The cables and hoses that feed a bench robot plug in at the back of its cast base. Design the part that closes the opening there and carries the connectors.

Datum: centre of the opening, x to the right seen from outside, y up.

- Opening 90 × 236 mm in a flat face 124 mm wide; M4 threads at x = ±52, y = -120, 0 and 120.
- Power socket: cut-out 52 × 35 mm, four M4 screws on 70 × 32 mm, flange 80 × 43 mm.
- D-subs with 25, 15 and 9 poles: screw spacing 47, 33.3 and 25 mm, flanges 12.5 mm high and 5.8 mm longer than the spacing.
- Two air unions M12 (nut 14 mm) and two M14 (nut 17 mm).
- Inside, a circuit board of 72 × 42 mm with holes on 62 × 32 mm, whose cable screens are earthed through its mounts.
- An M4 earth point.
- Plugs are pushed and pulled by hand. Dry factory; 1,500 a year.

Everything here is a hole in a flat sheet, so I laser-cut it from 2 mm DC01. It is zinc-plated and not painted, because the board's mounts and the earth stud need bare contact.

The plate measures 116 × 264 mm and overlaps the opening by 13 mm at the sides and 14 mm at the ends. The power socket takes the hardest pushes, so it sits at y = -2, between the middle pair of screws.

The 25-pole socket is at y = 58, just under the board at y = 92, which keeps the signal leads short. The 15-pole and 9-pole sockets share a row at y = -50, with 5 mm between their flanges.

The air unions are lowest, at x = ±16 and y = -76 and -102. At 26 mm apart, two 17 mm nuts still have 6 mm between their corners. The earth stud's hole is at (36, -34), just below the power socket. Cut-outs have 1.5 mm corner radii.

CAD program (CadQuery, mm):

```python
"""Connector plate."""

import cadquery as cq


def both_sides(y, *xs):
    return [(x, side * y) for x in xs for side in (1, -1)]


def corners(w, h, x=0, y=0):
    return [(x + i * w / 2, y + j * h / 2) for i, j in ((1, 1), (-1, 1), (-1, -1), (1, -1))]


CLEAR = {3: 3.4, 4: 4.5, 5: 5.5, 10: 11}
SHEET = 2
PLATE_R = 4
CUTOUT_R = 1.5
PILOT_PLAY = 0.4
REAR_PLATE = (116, 264)
REAR_SCREWS = [(x, y) for y, x in both_sides(52, -120, 0, 120)]
REAR_SCREWS = [(x, y) for x, y in REAR_SCREWS]
POST_D = 4.2
BATTERY_AT = (0, 92)
BATTERY_POSTS = corners(62, 32, *BATTERY_AT)
JACK_HOLE = 3.2
POWER_AT = (0, -2)
POWER_CUTOUT = (52, 35)
SOCKET_SCREWS = corners(70, 32, *POWER_AT)
REAR_DSUBS = {25: (0, 58), 15: (-18, -50), 9: (22, -50)}
DSUB = {9: (16.9, 25), 15: (25.2, 33.3), 25: (39, 47)}  # IEC 60807-3: shell, screw spacing
REAR_AIR = {4: [(16, -76), (16, -102)], 6: [(-16, -76), (-16, -102)]}
AIR_THREAD = {4: (12, 14), 6: (14, 17)}  # thread, across flats
EARTH_AT = (36, -34)


def slab(w, h, r, at=(0, 0)):
    return (
        cq.Workplane("XY")
        .center(*at)
        .box(w, h, SHEET, centered=(True, True, False))
        .edges("|Z")
        .fillet(r)
    )


def dsub_cutout(pins):
    return DSUB[pins][0] + 2.6, 11.4


def dsub_screws(pins, x=0, y=0):
    return [(x + side * DSUB[pins][1] / 2, y) for side in (1, -1)]


REAR_JACKS = [at for pins, spot in REAR_DSUBS.items() for at in dsub_screws(pins, *spot)]

plate = slab(*REAR_PLATE, PLATE_R).cut(slab(*POWER_CUTOUT, CUTOUT_R, POWER_AT))
for pins, at in REAR_DSUBS.items():
    plate = plate.cut(slab(*dsub_cutout(pins), CUTOUT_R, at))

plate = (
    plate.faces(">Z")
    .workplane(origin=(0, 0, SHEET))
    .pushPoints(REAR_SCREWS + SOCKET_SCREWS)
    .hole(CLEAR[4])
    .pushPoints([EARTH_AT])
    .hole(4)
    .pushPoints(REAR_JACKS)
    .hole(JACK_HOLE)
    .pushPoints(BATTERY_POSTS)
    .hole(POST_D)
)
for hose, at in REAR_AIR.items():
    plate = plate.pushPoints(at).hole(AIR_THREAD[hose][0] + PILOT_PLAY)

result = plate
```
